- Locks a pipette's volume knob: down is locked, 2.5 mm up is free. It stays in either place and cannot come off.
- Locked, it passes 0.1 N m from knob to barrel, while the knob still slides 18.5 mm through it.
- Datum (mm): the ledge inside the fixed barrel, heights up.
- Knob: 12.2 across at most, 11.6 at its foot; two opposite grooves, 3.5 wide, floors 9.8 apart.
- Barrel: bore 15.5, throat 16.2 from 13.7 to 16. On the ledge stand 38 teeth of a 50-tooth ring, 0.4 wide, 2 high, from radius 7.35 out.
- Barrel's two sprung fingers: beads 14.3 apart at 5.3, flat underneath.
- Hood: its top reaches about 21.
- Cap: 17.4 across, rounded below, comes down to 25 in both positions.
- Worked by gloved fingers; steamed at 121 °C; 50,000 a year.

The knob must slide freely yet not turn, so the torque goes through shapes and not through friction. Two ribs run in the knob's grooves with at least 0.3 mm of play across tips and flanks. They stand about 0.75 mm deep over 5.7 mm, and 0.1 N m puts 9 N on each, about 2 MPa.

At the foot are 50 teeth, one for each place in the barrel's ring. With 38 engaged, each carries 100 / (7.5 x 38) = 0.35 N. Their ends are pointed, so they find the gaps.

A groove round the neck takes the barrel's beads. A low hump separates two places 2.5 mm apart, and a square shoulder 0.5 mm deep below them keeps the collar captive.

The flange is 21.2 mm across, with shallow scallops for grip, and starts just above the hood. A dish 2.6 mm deep in its top lets the cap finish its stroke with the collar up.

PVDF slides well on the knob and withstands steam. It is injection moulded, with slides for the neck's groove.

CAD program (FreeCAD, mm):

```python
"""Lock collar."""

from math import radians, tan

import FreeCAD as App
import Part
from FreeCAD import Vector

DRAFT = 0.6
LOCK_LIFT = 2.5
SHOULDER_Z = 110.5
KNOB_D = 12.2
SPLINE_W = 3.5
SPLINE_R = 4.9
COLLAR_D, COLLAR_Z, COLLAR_H, SCALLOPS, NECK_D, DISH = 21.2, 118.6, 3.7, 12, 16, 2.6
SPLINE_PLAY = 0.3  # the collar's ribs run in the knob's grooves with this play at the least, across tips and flanks
LOCK_Z = 97.5
LOCK_H = 2
LOCK_R = (7.25, 7.65)
TOOTH_W = 0.4
TOOTH_POINT = 0.35
BEAD_Z = 102.8
BEAD_R = 7.15
BEAD_H = 0.4
HUMP = 0.22
SPLINE_Z = 114
CLICKS = 50

ORIGIN, X, Z = Vector(0, 0, 0), Vector(1, 0, 0), Vector(0, 0, 1)


def lean(length):
    return length * tan(radians(DRAFT))


def outline(*corners):
    """A closed outline through corners."""
    return Part.Face(Part.makePolygon([*corners, corners[0]]))


def turned(*corners):
    """A solid of revolution about Z, from corners given as radius and height."""
    return outline(*[Vector(r, 0, z) for r, z in corners]).revolve(ORIGIN, Z, 360)


def peg(d, start, end):
    """A round of diameter d at the height start, with draft toward the height end."""
    height = abs(end - start)
    return Part.makeCone(d / 2, d / 2 - lean(height), height, Vector(0, 0, start), Vector(0, 0, end - start))


def spokes(floor, width, low, high):
    """Two bars outside the radius floor, with draft toward the height high."""
    reach, half, inset = 7, width / 2, lean(high - low)
    bar = Part.makeWedge(-reach, low, -half, inset - half, inset - reach,
                         reach, high, half, half - inset, reach - inset).rotated(ORIGIN, X, 90)
    # the core's seam is turned away from the bars, so that their tips stay whole
    return bar.cut(peg(2 * floor, high, low).rotated(ORIGIN, Z, 90)).Solids


def lock_teeth(span, base, end):
    """One tooth for each click, over a span of radii; their ends are pointed, so that the two rings find their mesh"""
    half, eaves = TOOTH_W / 2, end + TOOTH_POINT
    corners = (-half, base), (half, base), (half, eaves), (0, end), (-half, eaves)
    tooth = outline(*[Vector(span[0], y, z) for y, z in corners]).extrude(Vector(span[1] - span[0], 0, 0))
    return [tooth.rotated(ORIGIN, Z, i * 360 / CLICKS) for i in range(CLICKS)]


flange, ribs, bead, neck = COLLAR_Z - LOCK_Z, SPLINE_Z - LOCK_Z, BEAD_Z - LOCK_Z, SHOULDER_Z + 1 - LOCK_Z
top, shoulder, (root, tip), floor, hump = flange + COLLAR_H, bead - LOCK_LIFT, LOCK_R, BEAD_R - 0.02, BEAD_R + HUMP

# the seam of the round is turned into a scallop
collar = peg(COLLAR_D, flange, top).rotated(ORIGIN, Z, 180 / SCALLOPS)
collar = collar.makeChamfer(0.4, [e for e in collar.Edges if isinstance(e.Curve, Part.Circle)])
scallop = Part.makeCone(5.7, 5.77, COLLAR_H, Vector(COLLAR_D / 2 + 5.3, 0, flange))
collar = collar.cut([scallop.rotated(ORIGIN, Z, (i + 0.5) * 360 / SCALLOPS) for i in range(SCALLOPS)])

# the neck has a groove for the barrel's beads: a square shoulder that keeps the collar in, and a hump between its two places
collar = collar.fuse(turned(
    (0, 0), (root, 0), (root, LOCK_H + 0.1), (tip, LOCK_H + 0.1), (tip, shoulder), (floor, shoulder),
    (floor, shoulder + BEAD_H + 0.05), (hump, shoulder + BEAD_H + 0.35), (hump, bead - 0.3), (floor, bead - 0.05),
    (floor, bead + 0.6), (tip, bead + 1.5), (tip, neck), (NECK_D / 2, neck + 0.5), (NECK_D / 2, flange), (0, flange),
)).removeSplitter()
collar = collar.fuse(lock_teeth((root - 0.1, tip - 0.01), LOCK_H + 0.1, 0)).removeSplitter()
collar = collar.cut(peg(KNOB_D + 0.05 + 2 * lean(ribs), 0, ribs))
collar = collar.cut(peg(KNOB_D + 0.35, top, ribs))
collar = collar.fuse(spokes(SPLINE_R + SPLINE_PLAY / 2 + lean(top - DISH - ribs), SPLINE_W - SPLINE_PLAY, ribs, top - DISH)).removeSplitter()

# a dish takes the cap at the second stop while the collar is up
collar = collar.cut(turned((0, top - DISH), (7.7, top - DISH), (8.7, top - 1.2), (9.05, top), (0, top)))

result = collar.removeSplitter()
Part.show(result)
```
